- Takes 100 A from the cap of a drop-out fuse to the upper line clamp, and latches the fuse shut. At most about 3.5 A/mm².
- Datum: the insulator's axis and the top face of its upper tongue.
- Tongue: ends 85 mm out, M8 carriage bolt at 65.5 mm.
- Line clamp: M8 carriage bolt 53 mm up, against the rear face of an upright 35 mm out. A lip on the clamp passes one edge, 14.3 mm from centre.
- Cap: 160 mm out, a 25 degree cone from 5 to 22 mm across, its top 23.2 mm below the datum face. It swings in from the front.
- Spring: presses down over the cap with 96 N, 19.5 mm inside diameter. A guide rivet with a 4 mm tenon is fixed on its axis.
- Movement at the cap: 4.2 mm up, when a slam carries the cap 5.7 mm past its seat, and 4 mm down.
- 200 N hung on the fuse makes the cap push forward with 53 N.
- A hood leaves 32 mm of width.
- Outdoors; 20,000 a year.

One strap runs from cap to clamp, so there is no joint on the way to corrode and heat up. At 28 x 1.5 mm it carries 100 / 42 = 2.4 A/mm², and 100 / (19 x 1.5) = 3.5 beside the square bolt holes.

The strap is also the latch's hinge. Moving 4.2 mm over the 75 mm beyond the tongue bends it to roughly 1.5 x 128,000 x 1.5 x 4.2 / 75² = 215 MPa. Soft copper would take a set; age-hardened chromium copper springs back.

A socket embossed 4.5 mm upward drops over the cap. Its 19 mm rim sits 3.3 mm down the cone and centres itself. The cone resists the 53 N push if friction exceeds about 0.07, since 96 x tan(25° + 4°) = 53 N. On top, the same boss centres the spring.

The front end rises 7 mm as a ramp, so that the closing cap lifts the strap. The part is stamped, with silver where the cap touches.

The model, in CadQuery:

```python
"""Top contact."""

import math

import cadquery as cq

BAR_W = 28
TONGUE_L = 85
BOLT_X = 65.5
BRACKET_T = 4
COPPER_T = 1.5
SQUARE_HOLE = 9
RIVET_PLAY = 0.2
TUBE_X = 160
UPRIGHT_X, UPRIGHT_H, TOP_TERMINAL = 37, 69, 53
CONTACT_X, CONTACT_Z, KNEE_X = UPRIGHT_X - (BRACKET_T + COPPER_T) / 2, -25, 137  # CONTACT_Z: its upper face over the cap
LATCH_D = 10
LATCH_H = 4.5
RAMP_FROM, RAMP_TO, RAMP_RISE = 14, 30, 7
TENON_D = 4


def rounded_line(corners):
    line = cq.Workplane("XZ").moveTo(*corners[0])
    for before, (x, z, r), after in zip(corners, corners[1:], corners[2:]):
        corner = cq.Vector(x, z)
        back = (cq.Vector(*before[:2]) - corner).normalized()
        ahead = (cq.Vector(*after[:2]) - corner).normalized()
        setback = r / math.tan(back.getAngle(ahead) / 2)
        start, end = corner + back * setback, corner + ahead * setback
        line = line.lineTo(start.x, start.y).tangentArcPoint((end.x, end.y), relative=False)
    return line.lineTo(*corners[-1]).wire()


def bent_strip(corners, t, width, corner_r):
    """A strip whose middle line lies in XZ, with rounded corners at its ends."""
    x, z = corners[0]
    strip = cq.Workplane("XY", origin=(x, 0, z)).rect(t, width).sweep(rounded_line(corners))
    return strip.faces(">Z or >X").edges("not |Y").fillet(corner_r)


def square_hole(plane, origin):
    """For the neck of an M8 carriage bolt, DIN 603."""
    return (
        cq.Workplane(plane, origin=origin)
        .sketch()
        .rect(SQUARE_HOLE, SQUARE_HOLE)
        .vertices()
        .fillet(0.75)
        .finalize()
        .extrude(BRACKET_T, both=True)
    )


def embossed(sheet, origin, d, h, t, hole):
    """The sheet with a round boss raised from its upper face, at origin."""
    boss = cq.Workplane(obj=cq.Solid.makeCone(d / 2 + h, d / 2, h, cq.Vector(*origin)))
    rivet_hole = cq.Workplane("XY", origin=origin).circle(hole / 2).extrude(h)
    return sheet.union(boss).cut(boss.translate((0, 0, -t))).cut(rivet_hole)


high, low = COPPER_T / 2, CONTACT_Z - COPPER_T / 2
path = [
    (CONTACT_X, UPRIGHT_H - 2),
    (CONTACT_X, high, 12.75),
    (TONGUE_L + 5, high, 3.75),
    (KNEE_X, low, 3.75),
    (TUBE_X + RAMP_FROM, low, 3.75),
    (TUBE_X + RAMP_TO, low + RAMP_RISE),
]
contact = (
    bent_strip(path, COPPER_T, BAR_W, 3)
    .cut(square_hole("XY", (BOLT_X, 0, 0)))
    .cut(square_hole("YZ", (CONTACT_X, 0, TOP_TERMINAL)))
)

result = embossed(contact, (TUBE_X, 0, CONTACT_Z), LATCH_D, LATCH_H, COPPER_T, TENON_D + RIVET_PLAY)
```
